Four plastic camera housings on each cart are screwed to flat steel plates and must keep out dust and spray. Design the seal between them; 400 a year.

Datum: the centre of the housing's hood, on the steel plate.
- The hood is 88 x 40 mm outside, with 14 mm corners and a 2.5 mm wall. It rises from a flat foot, 44 mm high, that reaches past the hood at both ends.
- Four round stops, 6.4 mm across, hold the foot 2 mm from the plate. They stand at -51 and +49.5 mm along the hood, 14 mm above and below the middle.
- Inside the hood a nut, 19 mm across flats, sits on the plate 29 mm from the middle, toward the +49.5 mm stops.
- The housing comes off to service the camera and goes back on the same seal.
- Sun, and heat to 40 °C.

With the gap held at 2 mm by the stops, the screws cannot crush the seal, and a soft foam will do. I choose closed-cell EPDM, 3 mm thick, squeezed by a third. It stands sun and water and springs back when the housing is refitted.

The seal is a plain ring. Inside it measures 83 x 35 mm, in line with the hood's inner wall, which leaves 1.5 mm to the nut's corner. Outside it measures 92 x 44 mm, the full height of the foot. That gives 4.5 mm of width to seal on.

The outer corners have a 16 mm radius and pass the nearest stop by nearly 2 mm. All four screws therefore stay outside the ring, and none needs a seal of its own.

It is laser cut from sheet, so the ring needs no die.

The model, in build123d:

```python
"""Camera gasket."""

from functools import cache
from build123d import *

HOUSING_H = 44
HOUSING_WALL = 2.5
HOUSING_BODY_Y = (17, 105)
HOUSING_R = 14
GASKET_T = 3
GASKET_LAP = 2
CUT = Mode.SUBTRACT


def hood_size(inset):
    """Length, height and corner radius at the flange, so far inside the skin."""
    return HOUSING_BODY_Y[1] - HOUSING_BODY_Y[0] - 2 * inset, HOUSING_H - 2 * (GASKET_LAP + inset), HOUSING_R - inset


@cache
def make_camera_gasket():
    """Origin: on the plate, 61 mm from the hood's centre, beyond the -51 mm stops; x runs along the hood, z away from the plate."""
    with BuildPart() as gasket:
        with BuildSketch():
            with Locations((sum(HOUSING_BODY_Y) / 2, 0)):
                RectangleRounded(*hood_size(-GASKET_LAP))
                RectangleRounded(*hood_size(HOUSING_WALL), mode=CUT)
        extrude(amount=GASKET_T)
    return gasket.part


result = make_camera_gasket()
```
